- Two of these carry the width of a table top out from its central beam.
- Datum: the beam's centreline, measured across the table.
- Beam: 110 mm wide. The member lies in notches 40.4 mm wide and 15 mm deep, open at the top, and is welded there.
- Each end is welded to a rail whose inner face is at 310 mm.
- The wood lies flat on the beam, the rails and this member.
- M6 screws pass up into the wood at ±150 mm. Tightening them must not crush the member; bought spacers of 12 mm diameter and 13 mm length are available.
- Worst load: 550 N down, acting 400 mm from the datum, with no help counted from the wood.
- Indoors, under the top. 600 a year.

The notch allows a section 40 mm wide and 15 mm high, and bending stress decides its wall. I choose mild steel box tube, 40 x 15 x 2 mm, sawn to 620 mm, drilled, welded and powder coated.

Its section modulus is about 923 mm³, and 658 mm³ through the screw holes. At the beam's outer wall, 55 mm out, that gives 550 x 345/923 = 206 MPa, and at the holes 550 x 250/658 = 209 MPa, against a yield of 235 MPa. That is close, but it leaves out the wood, which is screwed on and carries a good share.

At ±150 mm the lower wall has a 6.6 mm hole for the screw and the upper wall a 12.5 mm hole. The spacer drops in from above, stands on the lower wall and ends flush with the top, so the screw clamps through it and the tube keeps its shape.

The model, in CadQuery:

```python
"""Cross tube."""

import cadquery as cq

CLEAR = {4: 4.5, 5: 5.5, 6: 6.6, 8: 9}  # clearance holes for M4 to M8
BOX_W, BOX_H, BOX_WALL, BOX_CORNER = 40, 15, 2, 3
RAIL_Y = 330
SPACER_HOLE = 12.5
CROSS_SCREW_Y = 150
CROSS_L = 2 * RAIL_Y - BOX_W
length = CROSS_L
holes = CROSS_SCREW_Y

bore = (
    cq.Workplane("XY")
    .box(length, BOX_W - 2 * BOX_WALL, BOX_H - 2 * BOX_WALL)
    .edges("|X")
    .fillet(BOX_CORNER - BOX_WALL)
)

tube = (
    cq.Workplane("XY")
    .box(length, BOX_W, BOX_H)
    .edges("|X")
    .fillet(BOX_CORNER)
    .cut(bore)
    .copyWorkplane(cq.Workplane("XY", origin=(0, 0, BOX_H / 2)))
    .pushPoints([(-holes, 0), (holes, 0)])
    .cboreHole(CLEAR[6], SPACER_HOLE, BOX_H / 2)
)

result = tube
```
